- An adjustable anvil for the shock absorber in a pneumatic cylinder. Moving it 3 mm outward shortens the damping stroke.
- Datum: inner face of the cylinder's cover, z outward. The anvil is flush with it at the inmost setting.
- Room in the cover: Ø20 to z 8.3, with a retaining ring of Ø16.5 bore at z 1.5 to 2.5 as the inward stop; Ø12 to z 15.5, to be sealed with a 9.5 × 1.5 O-ring; thread M10 × 1 to z 23.5.
- A lock nut, 5 mm high, sits at z 23.5. A cap's ceiling is at about z 31.5.
- It is held by a key while the nut is tightened.
- The absorber's Ø10 steel button strikes it with up to 6 kN. Air to 8 bar.
- Needed: 1,600 a year.

Repeated blows on a small face call for a hard tip on a tough screw. C45 bar suits both: the part is turned and parted off, its anvil is hardened, the socket broached, and the whole blackened.

The tip is Ø10, as wide as the button. Behind it a Ø19.5 flange lands on the retaining ring exactly when the tip is flush, which fixes the inward limit. The Ø11.92 head carries the O-ring groove and slides in the Ø12 bore; its end at z 12.5 meets the bore's floor after 3 mm, which is the outward limit.

The thread relief, Ø8.5, is the smallest section between anvil and thread: 6,000 / 56.7 mm² = 106 MPa. At 28.3 mm long, the screw nearly fills the lock nut when screwed in and stays under the cap when backed off. A 5 mm hexagon socket, 4 mm deep, takes the key.

The model, in FreeCAD:

```python
"""Stroke adjuster."""

import math

import FreeCAD as App
import Part
from FreeCAD import Vector

M10_FINE = (10, 1, 9)
DRILL_POINT = 140
EASE = 0.3
THREAD_LEAD = 0.7  # a thread's chamfer, in pitches
O_GROOVE_W = {1.5: 2, 2: 2.6}  # by cord
KEEPER_DEPTH = 1.5
RING_T = 1
ANVIL_TIP_D = 10
ANVIL_FLANGE_D = 19.5
ANVIL_FLANGE_H = 2.5
ANVIL_TIP_L = KEEPER_DEPTH + RING_T
ANVIL_D = 11.92
ANVIL_L = 12.5
ANVIL_GROOVE_D, ANVIL_GROOVE_Z = 9.6, 9.3
ADJUSTER_L, ADJUSTER_RELIEF_D, ADJUSTER_RELIEF_W = 28.3, 8.5, 2
KEY_AF, KEY_PLAY, KEY_DEPTH, KEY_DRILL = 5, 0.06, 4, 6


def half_section(*points):
    """A turned piece's half section from (diameter, z) corners; a third number chamfers that corner."""
    corners = [Vector(d / 2, 0, z) for d, z in chamfered(points)]
    return Part.Face(Part.makePolygon(corners + corners[:1]))


def chamfered(points):
    """(diameter, z) corners, with each chamfer worked out as two corners."""
    out = []
    for k, (d, z, *size) in enumerate(points):
        if not size:
            out.append((d, z))
            continue
        for other in (points[k - 1], points[(k + 1) % len(points)]):
            run = math.hypot((other[0] - d) / 2, other[1] - z)
            out.append((d + (other[0] - d) * size[0] / run, z + (other[1] - z) * size[0] / run))
    return out


def turned(*points):
    """The solid of a half section turned about the Z axis."""
    return Part.makeSolid(half_section(*points).revolve(Vector(0, 0, 0), Vector(0, 0, 1), 360))


def drilled(d, depth):
    """The room of a hole below z = 0, with the drill's point."""
    point = d / 2 / math.tan(math.radians(DRILL_POINT / 2))
    return turned((0, 0), (d, 0), (d, -depth), (0, -depth - point))


def groove(d, floor_d, z, width):
    """The four corners of a groove from z to z + width, in a face of diameter d."""
    return [(d, z), (floor_d, z), (floor_d, z + width), (d, z + width)]


ADJUSTER_SECTION = [
    (0, 0), (ANVIL_TIP_D, 0, EASE), (ANVIL_TIP_D, ANVIL_TIP_L), (ANVIL_FLANGE_D, ANVIL_TIP_L), (ANVIL_FLANGE_D, ANVIL_TIP_L + ANVIL_FLANGE_H, EASE),
    (ANVIL_D, ANVIL_TIP_L + ANVIL_FLANGE_H), *groove(ANVIL_D, ANVIL_GROOVE_D, ANVIL_GROOVE_Z, O_GROOVE_W[1.5]), (ANVIL_D, ANVIL_L, EASE),
    *groove(M10_FINE[0], ADJUSTER_RELIEF_D, ANVIL_L, ADJUSTER_RELIEF_W)[1:], (M10_FINE[0], ADJUSTER_L, THREAD_LEAD * M10_FINE[1]), (0, ADJUSTER_L)]

adjuster = turned(*ADJUSTER_SECTION)
adjuster = adjuster.cut(drilled(KEY_AF, KEY_DRILL).translated(Vector(0, 0, ADJUSTER_L)))

key_r = (KEY_AF + KEY_PLAY) / 2 / math.cos(math.radians(30))
key_corners = [
    Vector(key_r * math.cos(math.radians(60 * k)), key_r * math.sin(math.radians(60 * k)), ADJUSTER_L)
    for k in range(6)]
key = Part.Face(Part.makePolygon(key_corners + key_corners[:1])).extrude(Vector(0, 0, -KEY_DEPTH))
adjuster = adjuster.cut(key)

result = adjuster.removeSplitter()
Part.show(result)
```
